On a stone clamp, two height-adjustable legs stand on finished paving, each on a pair of 125 mm rollers; that makes 300 legs a year. The leg slides upright in a post of 41 mm bore. Heights are from the axle in mid position: the post reaches from 70 to 320 mm, and an M10 guide screw enters through its wall at 90 mm, square to the axle, to 16 mm from the axis. The leg travels ±40 mm and must neither turn nor leave the post. A 20 mm axle crosses it, with roller hubs close on both sides. On top it takes a nut with a 33.8 mm spigot, 10 mm deep, whose 16 mm spindle hangs down inside. Each leg bears up to 1.6 kN among sand and water.

The spindle has to hang inside, so the leg is a tube: 40 × 3 in S355. It runs in the post with 0.5 mm a side, and its 34 mm bore takes the nut's spigot.

It reaches 230 mm above the axle. That keeps 160 mm guided in mid position and 120 mm at the lowest. Below the axle it ends after 22 mm, which leaves 12 mm of wall under the hole and stays well inside the rollers' radius.

One slot in one wall does two jobs. At 10.4 mm wide it lets the M10 screw stop the leg from turning; at 90 mm long it ends the travel at ±40 mm. It begins 35 mm above the axle hole, so the two don't weaken each other. Load hardly matters: 1.6 kN on about 220 mm² beside the axle is 7 N/mm². The tube is sawn, slotted and drilled.

The part in build123d (millimetres):

```python
"""Roller leg. Origin on the axle; a screw in the slot keeps the leg from turning and ends its travel."""

from build123d import *

FIT = 0.2  # play on each side of the guide screw, and in all across the axle, which is welded in
LEG_D, LEG_WALL, LEG_BOTTOM, LEG_TOP = 40, 3, 78, 330
JACK_TRAVEL, JACK_KEY, JACK_KEY_Z = 40, 10, 190
LEG_SLOT, LEG_SLOT_L = JACK_KEY + 2 * FIT, JACK_KEY + 2 * JACK_TRAVEL
AXLE = 20
AXLE_Z = 100
WAYS = {"+X": (1, 0, 0), "-X": (-1, 0, 0), "+Y": (0, 1, 0), "-Y": (0, -1, 0), "+Z": (0, 0, 1), "-Z": (0, 0, -1)}
ACROSS = {"+X": "+Y", "-X": "-Y", "+Y": "-X", "-Y": "+X", "+Z": "+X", "-Z": "+X"}


def at(x=0, y=0, z=0, axis="+Z", across=None):
    """A place whose own z runs along axis; on a level axis its own y points up."""
    return Location(Plane((x, y, z), x_dir=WAYS[across or ACROSS[axis]], z_dir=WAYS[axis]))


def ring(outer, inner=0):
    with BuildSketch() as sketch:
        Circle(outer / 2)
        if inner:
            Circle(inner / 2, mode=Mode.SUBTRACT)
    return sketch.sketch


def through(d, length, *places):
    """Cuts a hole that reaches half its length to either side of each place."""
    with Locations(*places):
        Cylinder(d / 2, length, mode=Mode.SUBTRACT)


with BuildPart() as part:
    extrude(Plane.XY.offset(LEG_BOTTOM - AXLE_Z) * ring(LEG_D, LEG_D - 2 * LEG_WALL), LEG_TOP - LEG_BOTTOM)
    through(AXLE + FIT, LEG_D, at(axis="+Y"))
    with BuildSketch(Plane.YZ):
        with Locations((0, JACK_KEY_Z - AXLE_Z)):
            SlotOverall(LEG_SLOT_L, LEG_SLOT, rotation=90)
    extrude(amount=-LEG_D, mode=Mode.SUBTRACT)

result = part.part
```
